Two cross rails in the middle of an underwater vehicle each carry a pair of thrusters underneath. At full thrust these twist each rail with 1.7 N·m, both the same way, and the rails are held only by one screw at each end. Your part must stop them turning.

The rails are 15 mm wide, 320 mm apart between centrelines, with level tops and M4 slot nuts. The same part carries four 5 mm leads fore and aft on either side, between 14 and 41 mm from the middle. At the rear rail a cable holder covers them on each side; it reaches 54.5 mm out and shares your screw at 49.5 mm. Keep within 150 mm of width. Sea water; three vehicles a year.

A flat sheet across both rails does both jobs: it ties their tops together and is a floor for the leads. Separate braces would still leave the leads hanging.

It is 335 mm long, so it covers the full width of both rails, and 112 mm wide, which puts the whole foot of each cable holder on it. Four 4.5 mm holes take the M4 screws, 49.5 mm either side of the middle.

Two millimetres is enough. Down the middle, between the lanes of leads, run three windows of 20 by 70 mm, which leave 92 mm of sheet. Its section modulus is 92 × 2² / 6 = 61 mm³, so 1.7 N·m makes 28 MPa. 5052-H32 yields at about 190 and stands sea water well.

It is laser-cut and anodised, with no folds. Windows and outline have rounded corners.

CAD program (build123d, mm):

```python
"""Deck."""

from build123d import *

def oblong(x0, y0, x1, y1, radius):
    return [(x0, y0, radius), (x1, y0, radius), (x1, y1, radius), (x0, y1, radius)]


CLEAR = {2.5: 2.9, 3: 3.4, 4: 4.5, 5: 5.5, 6: 6.6}
RAIL = 15
MID_Y = (183, 503)
DECK_HALF, DECK_THICK, DECK_SCREW_X = 56, 2, 49.5
DECK_OUTLINE = oblong(-DECK_HALF, MID_Y[0] - RAIL / 2, DECK_HALF, MID_Y[1] + RAIL / 2, 4)
DECK_WINDOWS = [oblong(-10, y, 10, y + 70, 8) for y in (225, 308, 391)]


def outline(corners, plane=Plane.XY):
    """A polygon with its corners rounded or chamfered."""
    with BuildSketch(plane) as sketch:
        turn = sum(a[0] * b[1] - b[0] * a[1] for a, b in zip(corners, [*corners[1:], corners[0]]))
        Polygon(*[c[:2] for c in (corners if turn > 0 else corners[::-1])], align=None)
        for x, y, size in (c for c in corners if len(c) > 2):
            corner = sketch.vertices().sort_by_distance((x, y, 0))[0]
            fillet(corner, size) if size > 0 else chamfer(corner, -size)
    return sketch.sketch


with BuildPart() as deck:
    extrude(outline(DECK_OUTLINE), DECK_THICK)
    for window in DECK_WINDOWS:
        extrude(outline(window), DECK_THICK, mode=Mode.SUBTRACT)
    with Locations(*((s * DECK_SCREW_X, y) for s in (-1, 1) for y in MID_Y)):
        Hole(CLEAR[4] / 2)

result = deck.part
```
